A survey antenna stands on top of a rover's mast, and the mast's open end has to be closed under it.

- Mast: aluminium tube, 35 mm square with a 2 mm wall. Its top edge is z = 0.
- One face of the mast has a 3.3 mm pilot hole at z = −8 for a 4.2 × 9.5 tapping screw.
- The antenna (400 g, 150 mm across) sits on an adapter stud whose M8 end is 14 mm long. The stud stands on the mast's axis.
- A branch may knock the antenna with 100 N.
- The antenna must not turn or rock, since its position is the map's reference.
- Open weather all year; two are made a year.

The stud needs metal thread and the mast needs a snug square insert. One piece milled from 6061 square bar does both.

The cap matches the mast, 35 mm square and 8 mm thick, and sits on its top edge. That edge takes the weight, but the bare joint is flush with the mast's sides and lets rain creep in. Below it a 30.5 mm square spigot reaches 16 mm into the 31 mm bore, with 0.25 mm of play on each side. Being square, it cannot spin, but the play still lets it turn about 1.2° and tilt about 1.8° each way. The screw cuts its thread in the mast's wall too, so it can't pull the plug tight against that wall. A dry plug therefore misses the need that the antenna must not turn or rock, so this one is glued in. Epoxy adhesive goes on all four sides of the spigot and under the cap, once plug and mast are sanded to bare metal there, free of the mast's paint, and degreased. The epoxy fills the play and seals the joint, and the screw holds the plug while it sets.

The bond has strength to spare. A 100 N knock at the antenna's top, 76 mm above the spigot's middle, tips the plug with 7.6 N·m. Two opposite sides of the spigot, 30.5 mm apart and with about 390 mm² of flat each, take that at 0.64 MPa in shear. At the antenna's rim, 75 mm out, the same knock also twists the plug with 7.5 N·m, which puts 0.3 MPa on the four sides. Epoxy on sanded aluminium bears 10 MPa or more.

The M8 thread runs right through, 24 mm, so the stud's whole 14 mm engages. A 3.3 mm pilot hole in one side takes the tapping screw. It is 10 mm deep and stops 1.2 mm short of the M8 thread, and the screw's tip stays clear of the stud.

CAD program (build123d, mm):

```python
"""Antenna plug. Closes the mast; the 5/8-11 antenna stud is screwed into it."""

from math import acos, sin, tan
from build123d import *

MAST_W, MAST_WALL, MAST_Z, MAST_PLAY = 35, 2, (945, 1284), 0.25
ANTENNA_Z = (1292, 1352)
DOWN = (Align.CENTER, Align.CENTER, Align.MAX)
CUT = Mode.SUBTRACT


def rounded(corners):
    """A face through corners (x, y) or (x, y, radius)."""
    arcs = []
    for before, here, after in zip(corners[-1:] + corners[:-1], corners, corners[1:] + corners[:1]):
        p, r = Vector(*here[:2]), here[2] if len(here) > 2 else 0
        a, b = (Vector(*before[:2]) - p).normalized(), (Vector(*after[:2]) - p).normalized()
        half = acos(a.dot(b)) / 2
        arcs.append([p + a * (r / tan(half)), p + (a + b).normalized() * (r / sin(half) - r), p + b * (r / tan(half))] if r else [p])
    return joined(arcs)


def joined(arcs):
    """A face from three-point arcs and single points, with lines between them."""
    edges = []
    for arc, following in zip(arcs, arcs[1:] + arcs[:1]):
        edges += [Edge.make_three_point_arc(*arc)] if len(arc) > 1 else []
        edges += [Edge.make_line(arc[-1], following[0])] if (arc[-1] - following[0]).length > 1e-6 else []
    face = Face(Wire(edges))
    return face if face.normal_at().Z > 0 else -face


def oblong(xs, ys, radius=0):
    return rounded([(xs[0], ys[0], radius), (xs[1], ys[0], radius), (xs[1], ys[1], radius), (xs[0], ys[1], radius)])


def both(half):
    return -half, half


def layer(face, start, end, plane=Plane.XY, mode=Mode.ADD):
    """Extrudes a face between two offsets of a plane."""
    extrude(plane.offset(start) * face, amount=end - start, dir=plane.z_dir, mode=mode)


def drilled(points, d, depth):
    """Holes that go down from the given places."""
    with Locations(*points):
        Cylinder(d / 2, depth, align=DOWN, mode=CUT)


def on(points, z, way=1):
    """Places on a face at height z that looks up (way 1) or down (-1)."""
    return [Plane((x, y, z), z_dir=(0, 0, way)).location for x, y in points]


def flank(points, y):
    """Places (x, z) on a face at y that looks away from y = 0."""
    return [Plane((x, y, z), z_dir=(0, y, 0)).location for x, z in points]


inner, top = MAST_W / 2 - MAST_WALL - MAST_PLAY, ANTENNA_Z[0] - MAST_Z[1]  # epoxy fills the play
with BuildPart() as p:
    layer(oblong(both(MAST_W / 2), both(MAST_W / 2), 3), 0, top)
    layer(oblong(both(inner), both(inner), 3), -16, 0)
    drilled(on([(0, 0)], top), 8, top + 16)
    drilled(flank([(0, -8)], inner), 3.3, 10)

result = p.part
```
